- One of the two runners on which a 600 g model helicopter lands, on hall floors and short grass.
- Two strut eyes hold it. Each has a 5.1 mm bore, is 12.5 mm long and clamps the runner. Taking the rear eye's centre as datum, the front eye is 70 mm ahead.
- Slip-on rubber rings touch the ground 20 mm behind the datum and 91.6 mm ahead of it.
- Hardest landing: 89 N upward at the rear ring and 35 N at the front one, with no lasting bend. The eyes' undersides are 0.35 mm higher than the rings' and take load once the rubber is squeezed that far.
- It must slide forward over grass without digging in.
- For replacement it is drawn out forward through both eyes.
- Both ends will be capped.
- 2,000 a year; every gram counts.

The eyes settle the outside at 5 mm. The worst bending is at the rear eye's edge, 13.6 mm from the ring: 89 x 13.6 = 1,210 N mm. A tube with a 0.5 mm wall has a section modulus of 7.25 mm³, so the ring's load alone gives about 170 MPa, some 25 MPa above the roughly 145 MPa yield of 6061-T4: left in that temper, the runner would take a lasting bend. So it is aged to T6 once it is bent, and before any anodising, for about 8 hours at 175 °C. That lifts the yield to at least 240 MPa, 1.4 times the stress, and adds no weight. The soft rings may also let the eyes touch first and relieve the tube, which a drop test must confirm. It weighs 3.5 g, where a solid rod would weigh nearly 10 g.

The tube is bought and bent in the T4 temper because it bends more readily than T6. There is one bend, of 33 degrees at a 25 mm radius, five times the diameter, which is gentle for so thin a wall.

Behind the bend lies a straight run of 149 mm for both eyes and both rings. Ahead of it, 20 mm of straight nose lifts the tip's axis 15 mm, so that the runner rides over grass. The rear stays straight and can pass through the eyes.

The part in CadQuery (millimetres):

```python
"""Skid. From the rear end forward, along -X, with Z up. The rear eye's centre lies at x = -42.4.
Tube of 6061-T4, aged to T6 after bending: about 8 hours at 175 °C."""

import math
import cadquery as cq

SKID_D = 5
SKID_WALL = 0.5
SKID_RUN = 149
SKID_BEND = 33
SKID_R = 25
SKID_NOSE = 20


def skid_nose():
    a = math.radians(SKID_BEND)
    x, z = -SKID_RUN - SKID_R * math.sin(a), SKID_R * (1 - math.cos(a))
    return (x, z), (x - SKID_NOSE * math.cos(a), z + SKID_NOSE * math.sin(a))


nose_start, nose_end = skid_nose()
path = (
    cq.Workplane("XZ")
    .moveTo(0, 0)
    .lineTo(-SKID_RUN, 0)
    .tangentArcPoint(nose_start, relative=False)
    .lineTo(*nose_end)
    .wire()
)

skid = (
    cq.Workplane("YZ")
    .circle(SKID_D / 2)
    .circle(SKID_D / 2 - SKID_WALL)
    .sweep(path)
)

result = skid
```
